The top of an outdoor fan cabinet must keep off rain and snow and tie four corner posts together. The posts' outer faces lie on a square of 837 mm, and their tops are level. Each post face has two 5 mm holes, 25 mm from the finished cabinet's corner and 14 and 41 mm below its top. The cabinet is 840 mm square outside. Three removable panels and a fixed wall fill its sides from 52 mm below the top, and the steel rails that they bear on are spot-welded to this part just above them. Inside there is a suction of about 100 Pa. 300 a year are wanted.

One sheet with four edges folded down gives a roof without a joint in its top face. It is 1.52 mm galvanised steel, laser cut, folded and powder coated; the steel also takes the rails' spot welds.

The rim is 52 mm deep, so it ends where the panels begin and has room for both rivet rows. The rows are 27 mm apart, which lets each corner resist racking. The sixteen holes are 5.5 mm against the posts' 5 mm, because the folded rim won't land exactly.

The sides of the rim close to narrow seams at the corners, which sealant can fill from inside. Above each seam the bends stop 3 mm short of the corner and leave a notch that is open to the rain. As drawn the roof leaks there, so sealant must be pressed into all four notches from inside before the cap goes on the posts. Suction adds only 100 Pa × 0.71 m² = 71 N over the whole top, so it needs no ribs for that.

The model, in FreeCAD:

```python
"""Roof cap."""

import math

import FreeCAD as App
import Part
from FreeCAD import Vector

T_FRAME = 1.52
RIVET_CLEAR = 5.5
SIZE = 840
RIM = 52
HALF = SIZE / 2
SEAM = 0.3
RIVET_X, RIVET_ROWS = HALF - 25, (14, 41)  # rows below the top face
QUARTERS = (0, 90, 180, 270)


def tray(size, depth, t):
    """A square sheet with its face on z = 0 and four edges folded down."""
    edge = size / 2
    y = 2 * t - edge
    bend = Vector(edge - 2 * t, y, -2 * t)
    diagonal = Vector(math.sqrt(0.5), 0, math.sqrt(0.5))

    start = Vector(edge - 3 * t, y, 0)
    outer_top = Vector(edge - 2 * t, y, 0)
    outer_side = Vector(edge, y, -2 * t)
    outer_foot = Vector(edge, y, -depth)
    inner_foot = Vector(edge - t, y, -depth)
    inner_side = Vector(edge - t, y, -2 * t)
    inner_top = Vector(edge - 2 * t, y, -t)
    end = Vector(edge - 3 * t, y, -t)
    profile = Part.Wire([
        Part.LineSegment(start, outer_top).toShape(),
        Part.Arc(outer_top, bend + diagonal * (2 * t), outer_side).toShape(),
        Part.LineSegment(outer_side, outer_foot).toShape(),
        Part.LineSegment(outer_foot, inner_foot).toShape(),
        Part.LineSegment(inner_foot, inner_side).toShape(),
        Part.Arc(inner_side, bend + diagonal * t, inner_top).toShape(),
        Part.LineSegment(inner_top, end).toShape(),
        Part.LineSegment(end, start).toShape(),
    ])
    fold = Part.Face(profile).extrude(Vector(0, size - 4 * t, 0))

    width = size - 2 * t - SEAM
    flange = Part.makeBox(
        t, width, depth - 2 * t, Vector(edge - t, -width / 2, -depth)
    )  # closes the corners to a seam
    side = fold.fuse(flange)

    flat = size - 4 * t
    part = Part.makeBox(flat, flat, t, Vector(-flat / 2, -flat / 2, -t))
    for turn in QUARTERS:
        part = part.fuse(side.rotated(Vector(0, 0, 0), Vector(0, 0, 1), turn))
    return part.removeSplitter()


cap = tray(SIZE, RIM, T_FRAME)
rivets = [(s * RIVET_X, -z) for s in (-1, 1) for z in RIVET_ROWS]
holes = []
for x, z in rivets:
    holes.append(Part.makeCylinder(RIVET_CLEAR / 2, SIZE, Vector(x, -HALF, z), Vector(0, 1, 0)))
    holes.append(Part.makeCylinder(RIVET_CLEAR / 2, SIZE, Vector(-HALF, x, z), Vector(1, 0, 0)))
for hole in holes:
    cap = cap.cut(hole)

result = cap
Part.show(result)
```
